Each load wheel of a pallet truck runs under a round steel hood that must come off for a tyre change. This part joins the hood to the leg beside the wheel. Heights are from the floor, lengths from the axle's vertical plane.
- The hood's inside is an arc of radius 120.2 mm about a point 130 mm high.
- The leg plate's outer face is flat, with Ø9 holes for M8 screws at ±35 mm, 226 mm high. The screws come from the far side and stand 12.3 mm out of that face.
- The tyre is Ø210 mm with its centre 105 mm high. It starts 2.3 mm from the leg plate's face, and nothing may touch it.
- A person may step on the hood's outer edge, 96 mm from the leg, with 800 N. The hood's lower edges, at least 138 mm below the screws, lean on the leg.
- 400 a year; floor dirt and damp mopping.

The only free room is the sickle between the tyre's top at 210 mm and the hood's inside at 250 mm. So the lug is a segment. Its upper edge follows the hood with 0.2 mm of play for the weld, and its lower edge is straight at 214 mm, 4 mm above the tyre. It needs that gap because a lug thick enough for the threads reaches over the tyre.

I make it of 12.7 mm S235, which takes the whole 12.3 mm of screw, about 1.5 diameters. A step at the hood's edge gives 800 x 96 = 77 N m. Over 138 mm the two screws share about 560 N, which is little for M8.

It is 140 mm long, cut by laser and tapped in a jig. The threads are in the lug, so the hood comes off without anyone reaching a nut inside it.

The model, in build123d:

```python
"""Hood lug."""

from build123d import *

T5 = 4.76
T13 = 12.7
HOOD_Z = 130
HOOD_R = 125
HOOD_LUG_Z = 214
HOOD_SCREWS = [(-35, 226), (35, 226)]


def outline(corners):
    """A sketch through corners (u, v), rounded where one is (u, v, radius)."""
    with BuildSketch() as sketch:
        Polygon(*[c[:2] for c in corners], align=None)
        for corner in corners:
            if len(corner) > 2:
                fillet(sketch.vertices().sort_by_distance((*corner[:2], 0))[0], corner[2])
    return sketch.sketch


def span(u, v, radius=0):
    """A rectangle from u[0] to u[1] and from v[0] to v[1]."""
    return outline([(a, b, radius)[:3 if radius else 2] for a, b in ((u[0], v[0]), (u[1], v[0]), (u[1], v[1]), (u[0], v[1]))])


def on(plane, points):
    return [plane.location * Pos(p[0], p[1]) for p in points]


def holes(places, diameter, depth=None):
    with Locations(*places):
        Hole(diameter / 2, depth)


with BuildPart() as lug:
    with BuildSketch(Plane.YZ):
        with Locations((0, HOOD_Z)):
            Circle(HOOD_R - T5 - 0.2)
        add(span((-70, 70), (HOOD_LUG_Z, HOOD_Z + HOOD_R)), mode=Mode.INTERSECT)
    extrude(amount=T13 / 2, both=True)
    holes(on(Plane.YZ, HOOD_SCREWS), 8)

result = lug.part
```
